A patient's leg hangs in webbing straps, and each strap is held by a hand lever. Design the lever. Datum is its pin, 3 mm in diameter, fixed between two cheeks 30.5 mm apart, whose rounded tops reach 5 mm from it. The buckle is 42 mm wide outside. The strap, 30 mm wide and 1.5 mm thick, runs over a fixed bed 8 mm below the pin. It is pulled toward the leg with up to 100 N, and it mustn't creep. Staff open the lever with a thumb, up and over toward the leg, and then the strap must slide freely, including its sewn end, which is 3 mm thick. Straps wear thinner with time. The lever is wiped with disinfectant. Six go on a machine, so 12,000 a year.

The pull itself should do the clamping, so the lever ends in a cam that the strap drags tighter. The strap's upper face lies 6.5 mm below the pin. Four teeth stand at radii from 6.6 to 7.8 mm, and the rising radius also takes up a worn strap. The spiral climbs at 12°, so it holds as long as friction exceeds 0.21, and the teeth add their bite.

Behind the teeth the body is only 3.5 mm from the pin. Open, it leaves 4.5 mm over the bed, enough for the 3 mm sewn end.

Between the cheeks the lever is 30 mm wide. Clear of them the flap widens to the buckle's 42 mm, reaches 30 mm from the pin and is 3 mm thick, with rounded corners and two low humps. Glass-filled nylon keeps the teeth stiff, and at 12,000 a year a mould is right. The 3.1 mm pin hole has no draft, so the pin bears near both ends.

The part in build123d (millimetres):

```python
"""Buckle lever. About its pin: a toothed cam that the strap's pull turns tighter, and a flap for the thumb. Open, it passes the strap's doubled end. Drawn closed: x along the pin, y up from the bed, z away from the leg."""

import math
from build123d import *

CORE_DRAFT = 0.6  # degrees, unless a peg is given its own; the pin hole has none
BUCKLE_L = 42
LEVER_W, LEVER_T, LEVER_NECK, LEVER_REACH, LEVER_PIN_D = 30, 3, 6.5, 30, 3
HUMP_W, HUMP_H, HUMP_FROM, HUMP_TO = 3, 2.5, 13, 26
CAM_BACK, CAM_R, CAM_RISE, CAM_PITCH, CAM_TOOTH = 3.5, 7, 0.4, 15, 0.7  # a toothed spiral that rises by 12 degrees


def sin(degrees):
    return math.sin(math.radians(degrees))


def cos(degrees):
    return math.cos(math.radians(degrees))


def tan(degrees):
    return math.tan(math.radians(degrees))


def polar(length, degrees):
    return Vector(length * cos(degrees), length * sin(degrees))


ALONG_X = Rot(0, 90, 0)
CUT = Mode.SUBTRACT


def turned(*profile):
    """A body of revolution about z, from (diameter, z) points."""
    with BuildPart() as body:
        with BuildSketch(Plane.XZ):
            Polygon(*[(d / 2, z) for d, z in profile], align=None)
        revolve(axis=Axis.Z)
    return body.part


def peg(d, tip, root, draft=CORE_DRAFT):
    """A boss or core pin along z: d across at its tip, and wider toward its root."""
    return turned((0, tip), (d, tip), (d + 2 * abs(root - tip) * tan(draft), root), (0, root))


def lever_cores(out=1):
    return [ALONG_X * peg(LEVER_PIN_D + 0.1, 0, s * (LEVER_W / 2 + out), 0) for s in (-1, 1)]  # without draft, to bear near the pin's ends


tips = [polar(CAM_R + k * CAM_RISE, k * CAM_PITCH - 90) for k in range(-1, 3)]
teeth = [p for tip in tips for p in (tip, tip + polar(CAM_TOOTH, 75))]
with BuildPart() as lever:
    with BuildSketch(Plane.ZY):
        with BuildLine():
            Polyline((-CAM_BACK, 0), *teeth, (LEVER_NECK - 0.5, 0), (CAM_BACK, 0))
            CenterArc((0, 0), CAM_BACK, 0, 180)
        make_face()
    extrude(amount=LEVER_W / 2, both=True)
    with BuildSketch(Plane.XZ) as flap:
        Rectangle(LEVER_W, LEVER_NECK, align=(Align.CENTER, Align.MIN))
        with Locations((0, LEVER_NECK)):
            Rectangle(BUCKLE_L, LEVER_REACH - LEVER_NECK, align=(Align.CENTER, Align.MIN))
        fillet(flap.vertices().group_by(Axis.Y)[-1], 12)
    extrude(amount=-LEVER_T)
    with BuildSketch(*[Plane.ZY.offset(s * LEVER_W / 2) for s in (-1, 1)]):
        with BuildLine():
            ThreePointArc((HUMP_FROM, LEVER_T), ((HUMP_FROM + HUMP_TO) / 2, LEVER_T + HUMP_H), (HUMP_TO, LEVER_T))
            Line((HUMP_TO, LEVER_T), (HUMP_FROM, LEVER_T))
        make_face()
    extrude(amount=HUMP_W / 2, both=True)
    add(lever_cores(), mode=CUT)

result = lever.part
```
